A camera housing on a robot's mast has to nod up and down between the arms of a yoke. The cradle holds the housing from below. The datum is the tilt axis, with x forward and z up when the camera is level.

- Housing: 100 mm wide, flat underside at z 24, four M4 screws at x 32 and 88, y ±28.
- Two tilt hubs, 30 mm in diameter, press on the cradle's outer sides at y ±45. Each has two M3 screws at x ±10.5, z 0.
- Yoke: inner faces at y ±59; floor at z −69, from x −18 to 84.
- Travel: from 45° down to 90° up without touching the yoke.
- About 1.5 kg is carried; the drive gives 3.5 N m, peak 5, through one hub.
- Wind, rain and vibration. 30 a year.

The hubs need two parallel sides and the camera a flat top, which is a channel. I fold it from one piece of 3 mm 5052, an alloy that takes the bend at a radius of one thickness. It is 90 mm wide outside, so the hubs bear directly on it, and 118 mm long.

The sides hang to z −16, enough to back the 30 mm hubs. Toward the front their lower edge rises to z 4. If it ran straight on to x 100, that corner would be 82 mm below the axis when the camera looks 45° down, and the yoke's floor is at 69 mm. With the slope and a 4 mm corner radius it clears by 2 mm.

The M3 holes are tapped in the sides. At 5 N m each of the driven hub's two screws carries 240 N across, little for six turns of thread. The four camera holes are plain 4.5 mm clearance holes.

The part in CadQuery (millimetres):

```python
"""Cradle. The origin lies on the tilt axis and z is up, but here x runs across the camera and y forward."""

import cadquery as cq

CLEAR = {3: 3.4, 4: 4.5, 5: 5.5, 6: 6.6, 8: 9, 16: 17}
YOKE_T = 3
CRADLE_Y = 45
CRADLE_TOP = 24
CRADLE_X = (-18, 100)
TILT_HUB_PCD = 21
CAMERA_SCREWS = [(x, y) for x in (32, 88) for y in (-28, 28)]

TILT_HUB_SCREWS = [(TILT_HUB_PCD / 2, 0), (-TILT_HUB_PCD / 2, 0)]

rear, front = CRADLE_X


def bent_block(half_width, height, r):
    """A block under the folded sheet's outer or inner face, with its two bends rounded."""
    return (
        cq.Workplane("XZ", origin=(0, front, 0))
        .polyline([(half_width, -16), (half_width, height), (-half_width, height), (-half_width, -16)])
        .close()
        .extrude(front - rear)
        .edges("|Y and >Z")
        .fillet(r)
    )


# The inside radius is one thickness.
sheet = bent_block(CRADLE_Y, CRADLE_TOP, 2 * YOKE_T).cut(
    bent_block(CRADLE_Y - YOKE_T, CRADLE_TOP - YOKE_T, YOKE_T)
)

side = (
    cq.Workplane("YZ", origin=(-CRADLE_Y - 1, 0, 0))
    .polyline([(rear, CRADLE_TOP + 1), (rear, -16), (40, -16), (front, 4), (front, CRADLE_TOP + 1)])
    .close()
    .extrude(2 * (CRADLE_Y + 1))
)
for y, z, r in [(rear, -16, 12), (40, -16, 20), (front, 4, 4)]:
    side = side.edges("|X").edges(cq.selectors.NearestToPointSelector((0, y, z))).fillet(r)

camera_holes = (
    cq.Workplane("XY", origin=(0, 0, CRADLE_TOP))
    .pushPoints([(y, x) for x, y in CAMERA_SCREWS])
    .circle(CLEAR[4] / 2)
    .extrude(-YOKE_T)
)
hub_holes = (
    cq.Workplane("YZ", origin=(CRADLE_Y, 0, 0))
    .pushPoints(TILT_HUB_SCREWS)
    .circle(3 / 2)
    .extrude(-2 * CRADLE_Y)
)

result = sheet.intersect(side).cut(camera_holes).cut(hub_holes)
```
